The rotor of a servo motor has two rows of eight magnets, end to end. Each row needs a carrier that holds its magnets on the shaft and closes their magnetic circuit.

Datum: the shaft's axis and the rotor's mid-plane, where the rows meet. The shaft's seat is 21.02 js5 and reaches 30 each way. A key 4 wide stands up to 12 from the axis. The magnets are 27.4 long, with an inner radius of 15 and 3 thick at the crown; neighbours stand 1.7 apart. The rows are stepped by 7.5°, evenly about the key. A band over the magnets is 37 across, in a 38 bore.

Each row passes on 3.55 N·m at peak and turns at up to 4500 rpm. The finished rotor has to be balanced by removing metal. Two a motor make 40,000 a year.

The magnets need solid iron behind them, and the outline is the same along most of the length, so the piece is pressed from iron powder and sintered. Ribs and keyway come from the die.

The sleeve is 30 across and 30 long. Eight ribs, 1.6 wide and 0.8 high, space the magnets. The ring of magnet places is turned 3.75° off the keyway's line, so the same piece turned end for end gives the 7.5° step, and one die serves both rows.

At the outer end a land, 32 across and 2.5 thick, stops the magnets and offers metal for balancing cuts.

The bore is ground to 21 H5, which makes the fit 0.006 to 0.025 tight. I estimate that it carries 14 N·m at its loosest, against 3.55. The keyway, 4.1 wide and 0.3 clear of the key's top, only sets the angle.

CAD program (CadQuery, mm):

```python
"""Rotor core. The iron sleeve of one row of magnets, with ribs that space them, from the rotor's middle outward."""

import math
import cadquery as cq

LEAD_IN = 0.5
SLOTS = 12
STACK_L = 55
POLES = 8
ROW_STEP = 180 / math.lcm(SLOTS, POLES)
ROW_L = STACK_L / 2
FIRST_POLE = 90 + ROW_STEP / 2  # the keyway is at 90, so a core that is turned end for end makes the step
CORE_D = 30
CORE_BORE = 21
CORE_LAND = (32, 2.5)  # across, thick: it stops the magnets, and the rotor is balanced on its face
CORE_L = ROW_L + CORE_LAND[1]
CORE_RIB_W = 1.6
CORE_RIB_H = 0.8
KEY = (4, 45)  # square, long; DIN 6885 A
KEY_PLAY = 0.1
KEYWAY_DEPTH = 1.8


def chamfered_bore(d, length):
    return (
        cq.Workplane("XZ")
        .polyline([(0, 0), (d / 2 + LEAD_IN, 0), (d / 2, LEAD_IN), (d / 2, length - LEAD_IN), (d / 2 + LEAD_IN, length), (0, length)])
        .close()
        .revolve(360, (0, 0), (0, 1))
    )


def core_keyway():
    depth = CORE_BORE / 2 + KEYWAY_DEPTH
    return (
        cq.Workplane("XY")
        .center(0, depth / 2)
        .rect(KEY[0] + KEY_PLAY, depth)
        .extrude(CORE_L)
        .edges("|Z")
        .fillet(0.3)
    )


rib = cq.Workplane("XY").rect(2 * CORE_RIB_H, CORE_RIB_W).extrude(ROW_L).edges("|Z").fillet(0.3).val()
ribs = (
    cq.Workplane("XY")
    .polarArray(CORE_D / 2, FIRST_POLE + 180 / POLES, 360, POLES)
    .eachpoint(lambda loc: rib.moved(loc))
)
land = cq.Workplane("XY").workplane(offset=ROW_L).circle(CORE_LAND[0] / 2).extrude(CORE_LAND[1])

result = (
    cq.Workplane("XY")
    .circle(CORE_D / 2)
    .extrude(ROW_L)
    .union(ribs)
    .union(land)
    .cut(chamfered_bore(CORE_BORE, CORE_L))
    .cut(core_keyway())
)
```
